A post with an overhanging arm is shifted by hand over 30 mm and then locked; this is the fixed half of its slide. It stands on a 60 mm square pedestal with M4 threads at ±25 mm and 5 mm dowels at x ±20. The moving table is 40 mm wide, runs along x with its underside at z 19, and is clamped from one side. A 60 mm brass rack, 5 x 5 mm, must lie along the middle with its underside at z 24.4, held by M2 screws at x ±26.5. A jammed drive can push the arm up with 500 N, 167 mm from the middle of this part along x. Ten a year.

The table must resist lifting at one end while it is pressed down at the other, and one side screw should lock it. A 60 degree dovetail does both. It is 16 mm wide at the root and 8 mm high, with lands on its sharp edges. Over the 60 mm length the jam's 500 x 0.167 = 84 N m becomes a couple of roughly 2 kN, spread along both flanks.

The flange is 60 mm square and 9 mm thick. The body above it narrows to 40 mm, which leaves the four M4 screws reachable from above.

A 5.1 mm groove along the crest holds the rack. It is milled in the same clamping as the ways, so the teeth run parallel to the travel. The material is 6061-T6, black anodised.

The part in build123d (millimetres):

```python
"""Slide base."""

import itertools
from math import radians, tan
from build123d import *

UP = (0, 0, 1)
DOWN = (0, 0, -1)
BELOW = (Align.CENTER, Align.CENTER, Align.MAX)


def span(size, middle=0):
    return (middle - size / 2, middle + size / 2)


def grid(*axes):
    """Every point that the given x, y and z values make."""
    return list(itertools.product(*(a if isinstance(a, (list, tuple)) else [a] for a in axes)))


PITCH = {2: 0.4, 2.5: 0.45, 3: 0.5, 4: 0.7, 5: 0.8, 6: 1}
CLEARANCE = {2: 2.4, 2.5: 2.9, 3: 3.4, 4: 4.5, 5: 5.5, 6: 6.6}
COUNTERBORE = {3: 6.2, 4: 7.5, 5: 9.5, 6: 11}
SINK = {3: 3.2, 4: 4.2, 5: 5.5, 6: 6.5}
DOWEL = (5, 10)
SLIP = 0.02
EDGE, LEAD_IN = 0.5, 0.3
DOWELS = span(40)
PEDESTAL_W = 60
SLIDE_SCREWS = span(50)
SLIDE_W = 40
SLIDE_FLANGE = 9
WAY_Z = 19
DOVETAIL_W = 16
DOVETAIL_H = 8
DOVETAIL_ANGLE = 60
SLANT = 1 / tan(radians(DOVETAIL_ANGLE))
MODULE = 0.4
TEETH = 20
PITCH_R = MODULE * TEETH / 2
PINION_Z = 33
RACK_W = 5
RACK_H = 5
RACK_SCREWS = span(53)
RACK_Z = PINION_Z - PITCH_R + MODULE - RACK_H


def spots(way, points):
    """A place at each point, its z pointing out of the face."""
    return [Plane(origin=point, z_dir=way).location for point in points]


def on(way, *axes):
    return Locations(*spots(way, grid(*axes)))


def block(x, y, z, mode=Mode.ADD):
    with Locations((min(x), min(y), min(z))):
        Box(*(abs(b - a) for a, b in (x, y, z)), align=Align.MIN, mode=mode)


def drilled(d, depth):
    Cylinder(d / 2, depth, align=BELOW, mode=Mode.SUBTRACT)


def tapped(size, depth):
    """A thread, and its tap drill two pitches further."""
    drilled(size, depth)
    drilled(size - PITCH[size], depth + 2 * PITCH[size])


def counterbored(size, depth, sink=None):
    drilled(CLEARANCE[size], depth)
    drilled(COUNTERBORE[size], sink or SINK[size])


def seat(d, depth):
    """A fitting bore with a lead-in."""
    drilled(d, depth)
    Cone(d / 2, d / 2 + LEAD_IN, LEAD_IN, align=BELOW, mode=Mode.SUBTRACT)


def reamed(d, depth):
    seat(d, depth)
    drilled(round(d - 0.2, 1), depth + 0.6)


def dowel_slip(dowel=DOWEL):
    """The hole that slips over the half of a dowel that stands out of the pedestal."""
    reamed(dowel[0] + SLIP, dowel[1] / 2 + 1)


def break_edges(builder, axis, ends=(0, -1), size=EDGE):
    faces = builder.faces().filter_by(axis).sort_by(axis)
    chamfer([edge for end in ends for edge in faces[end].outer_wire().edges()], size)


root, crest, top = DOVETAIL_W / 2, DOVETAIL_W / 2 + DOVETAIL_H * SLANT, WAY_Z + DOVETAIL_H
with BuildPart() as base:
    with BuildSketch(Plane.YZ):
        Polygon((-root, WAY_Z), (root, WAY_Z), (crest, top), (-crest, top), align=None)
        Rectangle(2 * (crest - EDGE), 2 * top, mode=Mode.INTERSECT)  # a land on each sharp edge
    extrude(amount=PEDESTAL_W / 2, both=True)
    block(span(PEDESTAL_W), span(SLIDE_W), (SLIDE_FLANGE, WAY_Z))
    block(span(PEDESTAL_W), span(PEDESTAL_W), (0, SLIDE_FLANGE))
    break_edges(base, Axis.Z, [0])
    block(span(PEDESTAL_W), span(RACK_W + 0.1), (RACK_Z, top), Mode.SUBTRACT)
    with on(UP, RACK_SCREWS, 0, RACK_Z):
        tapped(2, 5)
    with on(UP, SLIDE_SCREWS, SLIDE_SCREWS, SLIDE_FLANGE):
        counterbored(4, SLIDE_FLANGE)
    with on(DOWN, DOWELS, 0, 0):
        dowel_slip()

result = base.part
```
